A 370 W motor needs its shaft: it carries the rotor and fan and drives a machine through a keyed socket. Positions are behind the motor's mounting face. The socket takes 14 mm diameter from -30 to 0, with a 5 mm key. Ball bearings 15 x 35 x 11 lie from 8 to 19 and from 151 to 162 mm, and lip seals for 15 mm run outside each. The rotor core, bore 20 mm, sits from 54 to 126 mm and is put on hot. A plastic fan with a 13 mm bore, flattened to 5.5 mm from the axis, sits from 178 to 200 mm and is kept on by a clip for a 10 mm groove. The cowl's inside ends at 225 mm. Rated torque is 2.56 N m at 1,370 rpm, several times that at starting. Quantity: 1,000 a year.

Torque is small: on the 11 mm left under the keyseat, 2.56 N m gives about 10 MPa. Plain C45 is ample, and the sizes follow from stiffness and fits. The shaft is turned between centres from both ends, and the journals and rotor seat are ground in one holding so that the rotor runs true in its narrow air gap.

Diameters step down from the middle, so everything goes on from the ends. The rotor seat is 20.03 mm for the shrink fit. Each side of it is 19 mm, which lets the hot core pass freely and forms the bearing shoulders. The bearing seats are 15.01 mm, and the lands under the seals 14.9 mm. Square steps where these lands begin, at 0 and 178 mm, could cut the seals' lips as they go on, so each land has a 20 degree lead-in from 14 to 14.9 mm diameter, 1.2 mm long; at 178 mm this still leaves the fan a shoulder 0.46 mm high.

A 22 mm keyseat, 3 mm deep, lies in the 14 mm drive end. At the rear a 13.08 mm seat with a flat grips and turns the fan, followed by the clip groove.

The part in CadQuery (millimetres):

```python
"""Motor shaft."""

import math
import cadquery as cq

EDGE = 0.5                                  # broken edges
K6 = 0.01
RUNNING = 0.06
PRESS = 0.08
CENTRE_D = 5                                # 60 degree centre holes
CENTRE_DEPTH = CENTRE_D / 2 / math.tan(math.radians(30))
KEY = 5
KEY_SEAT = 3
SEAT_P9 = KEY - 0.03
SOCKET_D = 14
LAND_UNDER = 0.1
MOTOR_SHAFT_L = 30
MOTOR_KEY_L = 22
FRAME_Z = (30, 145)
BALL_BEARING = (15, 35, 11)
LEAD_IN = (BALL_BEARING[0] - LAND_UNDER - SOCKET_D) / 2 / math.tan(math.radians(20))   # spares the seals' lips
REAR_L = 27
SHOULDER_Z = 8
WAVE_H = 2
REAR_Z = FRAME_Z[1] + REAR_L
CORE_Z = 54
CORE_L = 72
ROTOR_BORE = 20
ROTOR_SHRINK = 0.03
FAN_Z = 178
FAN_H = 22
FAN_BORE = 13
FAN_FLAT = 5.5
CLIP_D, CLIP_W, CLIP_Z = 10, 1.25, FAN_Z + FAN_H + 0.2   # DIN 6799


def motor_steps():
    """The motor shaft as (diameter, from, to), starting at the drive end."""
    bore, _, width = BALL_BEARING
    front, rear, clip = SHOULDER_Z + width, REAR_Z - SHOULDER_Z - WAVE_H - width, CLIP_Z
    return [(SOCKET_D, -MOTOR_SHAFT_L, 0), (bore - LAND_UNDER, LEAD_IN, SHOULDER_Z), (bore + K6, SHOULDER_Z, front), (ROTOR_BORE - 1, front, CORE_Z),
            (ROTOR_BORE + ROTOR_SHRINK, CORE_Z, CORE_Z + CORE_L), (ROTOR_BORE - 1, CORE_Z + CORE_L, rear), (bore + K6, rear, rear + width),
            (bore - LAND_UNDER, rear + width, FAN_Z - LEAD_IN), (FAN_BORE + PRESS, FAN_Z, clip), (CLIP_D, clip, clip + CLIP_W), (FAN_BORE - RUNNING, clip + CLIP_W, clip + 4)]


shaft = cq.Workplane("XY")
for d, start, end in motor_steps():
    shaft = shaft.union(cq.Workplane("XY", origin=(0, 0, start)).circle(d / 2).extrude(end - start))
for z, inward in ((0, 1), (FAN_Z, -1)):     # the lead-ins fill the gaps that the steps leave beside the seals' lands
    shaft = shaft.union(cq.Workplane(obj=cq.Solid.makeCone(
        SOCKET_D / 2, (BALL_BEARING[0] - LAND_UNDER) / 2, LEAD_IN, cq.Vector(0, 0, z), cq.Vector(0, 0, inward))))
shaft = shaft.faces("<Z or >Z").edges().chamfer(EDGE)

for z, inward in ((-MOTOR_SHAFT_L, 1), (end, -1)):
    shaft = shaft.cut(cq.Workplane(obj=cq.Solid.makeCone(
        CENTRE_D / 2, 0, CENTRE_DEPTH, cq.Vector(0, 0, z), cq.Vector(0, 0, inward))))

key_seat = (
    cq.Workplane("XZ", origin=(0, SOCKET_D / 2, -MOTOR_SHAFT_L / 2))
    .slot2D(MOTOR_KEY_L, SEAT_P9, 90)
    .extrude(KEY_SEAT)
)
fan_flat = (
    cq.Workplane("XY", origin=(0, FAN_FLAT, FAN_Z))
    .box(FAN_BORE, FAN_BORE, 2 * FAN_H, centered=(True, False, False))
)

result = shaft.cut(key_seat).cut(fan_flat)
```
